All controls at the back of a warehouse vehicle sit in one panel. Seen from behind, x is right of centre and z above the floor; depth is from the body's rearmost point, where the R850 end bows out. 200 a year, indoors.

- Cover notch to fill: 191 wide, from the cover's lower edge at z 70 to its top at z 165, corners R20. Below, a steel band stands in front up to z 57 over a width of 202, and up to z 75 on either side of that.
- Base plate, z 33: M5 threads at x ±102, depth 24.
- Stop button, 22.3 hole, 30 head, 24 proud of its seat: (−69, 86). It gets hard slaps, and must not stand out beyond the bumper, 9 behind the body.
- Charge contacts, 60 x 30 block, screws ±36: (0, 85).
- Three 16 mm buttons: x 4, 36, 68; z 138.
- Breaker, 64 x 38, with a 32 x 30 boss and M3 screws ±26: (−46, 138).

The panel is mostly pockets of different depths, with ribs and feet behind. A mould for that would not pay at 200 a year. Printing in PA12 powder makes it in one piece, without draft.

The face is 4 mm thick, follows the body's bow 4.5 mm inside it, and leaves a 0.7 mm gap in the notch. The stop button sits in a 38 mm round pocket with its seat 22 mm deep, so its head ends only 2 mm beyond the body's rearmost point and stays inside the bumper.

A slap on it would bend a plain face. An upright rib on each side runs from the pocket's level down to a 6 mm foot, which is screwed to the base plate.

The three buttons share a well of 92 x 28 mm, so they are not pressed in passing. The breaker's body goes in from behind and shows only its boss. The contact block has 0.3 mm of play all round, and its tapping screws bite into 2.3 mm holes.

The model, in build123d:

```python
"""Rear panel, drawn as if at the front end, so AHEAD points out of its face.

x and z are as seen from behind; the body's rearmost point is at y = -486, and depth runs toward +y.
"""

from build123d import *

SIDES = (-1, 1)  # left, then right, seen from behind
UP = (0, 0, 1)
AHEAD = (0, -1, 0)
ASTERN = (0, 1, 0)
LEFT = (1, 0, 0)  # named for the front end; on this panel it points right, seen from behind
ON = (Align.CENTER, Align.CENTER, Align.MIN)
UNDER = (Align.CENTER, Align.CENTER, Align.MAX)
CLEAR = {3: 3.4, 4: 4.5, 5: 5.5, 6: 6.6, 8: 9, 10: 11}
PILOT = 2.3  # for a 2.9 tapping screw
BODY_W, BODY_L, NOSE_R, CORNER_R = 680, 972, 850, 120
BASE_Z = 27
COVER_Z = 70
NOTCH_W = 191
NOTCH_R = 20
REAR_NOTCH_TOP = 165
PANEL_INSET, PANEL_GAP = 4.5, 0.7
PANEL_T, PANEL_W, PANEL_FOOT_T, PANEL_HEEL, PANEL_SCREW = 4, 220, 6, -428, (102, -462)
STOP_X = -69
STOP_Z = 86
STOP_SEAT = -464
STOP_POCKET = 38
STOP_HOLE, POCKET_T = 22.3, 3  # IEC 60947-5-1 panel hole
EYE_Z = 85
EYE_BACK = -453
DOCK, DOCK_SCREW_X = (60, 30), 36  # charge contacts in the rear panel
BUTTON_X, BUTTON_Z, BUTTON_POCKET, BUTTON_SEAT = (68, 36, 4), 138, (92, 28), -472  # power, reset and brake release
BREAKER, BREAKER_X, BREAKER_SEAT, BREAKER_BOSS, BREAKER_SCREW_X = (64, 38, 38), -46, -471, (32, 30), 26  # the main switch, beside them
BASE_T = 6
FLOOR_Z = BASE_Z + BASE_T


def at(point, way=UP, across=None):
    """A place whose z axis points that way."""
    return Plane(point, x_dir=across, z_dir=way).location


def upright(x, y=0, z=0, angle=0):
    """A plate that stands lengthwise from x on: its own x and y lie along y and z."""
    return at((x, y, z), LEFT, ASTERN) * Rot(0, 0, angle)


def crosswise(y, x=0, z=0):
    """A plate that stands across from y forward: its own x and y lie along x and z."""
    return at((x, y, z), AHEAD, LEFT)


ENDS = [Location(), Rot(0, 0, 180)]  # front, rear
STOPS = [end * crosswise(STOP_SEAT, STOP_X, STOP_Z) for end in ENDS]
EYE = crosswise(EYE_BACK, z=EYE_Z)
DOCK_AT = ENDS[1] * EYE * Pos(0, 0, 12)
BUTTONS = [ENDS[1] * crosswise(BUTTON_SEAT, x, BUTTON_Z) for x in BUTTON_X]
BREAKER_AT = ENDS[1] * crosswise(BREAKER_SEAT + POCKET_T, BREAKER_X, BUTTON_Z)
PANEL_SCREWS = [(side * PANEL_SCREW[0], way * PANEL_SCREW[1]) for way in (1, -1) for side in SIDES]
BREAKER_SCREWS = [(side * BREAKER_SCREW_X, 0) for side in SIDES]


def plan(inset, width=BODY_W, length=BODY_L, bow=NOSE_R):
    """The outline from above, so far inside the band: straight sides, bowed ends, round corners."""
    with BuildSketch() as outline:
        Rectangle(width - 2 * inset, length + 2 * CORNER_R)
        for way in SIDES:
            with Locations((0, way * (length / 2 - bow))):
                Circle(bow - inset, mode=Mode.INTERSECT)
        fillet(outline.vertices(), CORNER_R - inset)
    return outline.sketch


def notch_outline(gap, top):
    """A cover's notch for its panel, seen from the front."""
    with BuildSketch() as outline:
        with Locations((0, top - gap)):
            Rectangle(NOTCH_W - 2 * gap, top - gap - FLOOR_Z, align=(Align.CENTER, Align.MAX))
        fillet(outline.vertices().group_by(Axis.Y)[-1], NOTCH_R - gap)
    return outline.sketch


def panel(top, pockets, cuts):
    """A panel that fills the notches of cover and band and stands on two braced feet, with the stop button's pocket and these others."""
    cheek = NOTCH_W / 2 - PANEL_GAP - PANEL_T
    with BuildPart() as shell:
        extrude(crosswise(-BODY_L / 2) * notch_outline(PANEL_GAP, top), amount=40, dir=ASTERN)
        with Locations((0, -BODY_L / 2, FLOOR_Z)):
            Box(PANEL_W, 80, COVER_Z - PANEL_GAP - FLOOR_Z, align=ON)
        extrude(plan(PANEL_INSET + PANEL_T), amount=top, dir=UP, mode=Mode.SUBTRACT)
        for side in SIDES:
            with Locations((side * (PANEL_W / 2 + cheek) / 2, (PANEL_HEEL - BODY_L / 2) / 2, FLOOR_Z)):
                Box(PANEL_W / 2 - cheek, PANEL_HEEL + BODY_L / 2, PANEL_FOOT_T, align=ON)
            with BuildSketch(Plane(upright(side * (cheek + PANEL_T / 2)))):  # takes the blow on the stop button
                Polygon((-BODY_L / 2, FLOOR_Z), (PANEL_HEEL, FLOOR_Z), (PANEL_HEEL, FLOOR_Z + 2 * PANEL_FOOT_T), (STOP_SEAT, STOP_Z), (STOP_SEAT, top - NOTCH_R), (-BODY_L / 2, top - NOTCH_R), align=None)
            extrude(amount=PANEL_T / 2, both=True)
        with Locations(crosswise(STOP_SEAT + POCKET_T, STOP_X, STOP_Z)):
            Cylinder(STOP_POCKET / 2 + POCKET_T, 30, align=ON)
        add(pockets)
        extrude(plan(PANEL_INSET), amount=top, dir=UP, mode=Mode.INTERSECT)
        with Locations(STOPS[0]):
            Cylinder(STOP_POCKET / 2, 30, align=ON, mode=Mode.SUBTRACT)
            Hole(STOP_HOLE / 2, POCKET_T)
        add(cuts, mode=Mode.SUBTRACT)
        with Locations(*[(*spot, FLOOR_Z) for spot in PANEL_SCREWS[:2]]):
            Hole(CLEAR[5] / 2, PANEL_FOOT_T)
    return shell.part


dock, breaker, well = ENDS[1] * DOCK_AT, ENDS[1] * BREAKER_AT, ENDS[1] * BUTTONS[1]
with BuildPart() as pockets:
    with Locations(dock):
        Box(2 * DOCK_SCREW_X + 10, DOCK[1] + 2 * POCKET_T, 30, align=ON)
    with Locations(well * Pos(0, 0, -POCKET_T)):
        Box(BUTTON_POCKET[0] + 2 * POCKET_T, BUTTON_POCKET[1] + 2 * POCKET_T, 30, align=ON)
    with Locations(breaker):
        Box(BREAKER[0] + 2 * POCKET_T, BREAKER[1] + 2 * POCKET_T, 30, align=ON)
with BuildPart() as cuts:
    with Locations(dock):
        Box(DOCK[0] + 0.6, DOCK[1] + 0.6, 30, align=ON)
        with Locations(*[(side * DOCK_SCREW_X, 0) for side in SIDES]):
            Cylinder(PILOT / 2, 9, align=ON)
    with Locations(well):
        Box(*BUTTON_POCKET, 30, align=ON)
    with Locations(*[ENDS[1] * button for button in BUTTONS]):
        Cylinder(8.15, POCKET_T, align=UNDER)
    with Locations(breaker * Pos(0, 0, POCKET_T)):
        Box(*BREAKER[:2], 30, align=ON)
        Box(BREAKER_BOSS[0] + 0.6, BREAKER_BOSS[1] + 0.6, POCKET_T, align=UNDER)
        with Locations(*BREAKER_SCREWS):
            Cylinder(CLEAR[3] / 2, POCKET_T, align=UNDER)

result = panel(REAR_NOTCH_TOP, pockets.part, cuts.part)
```
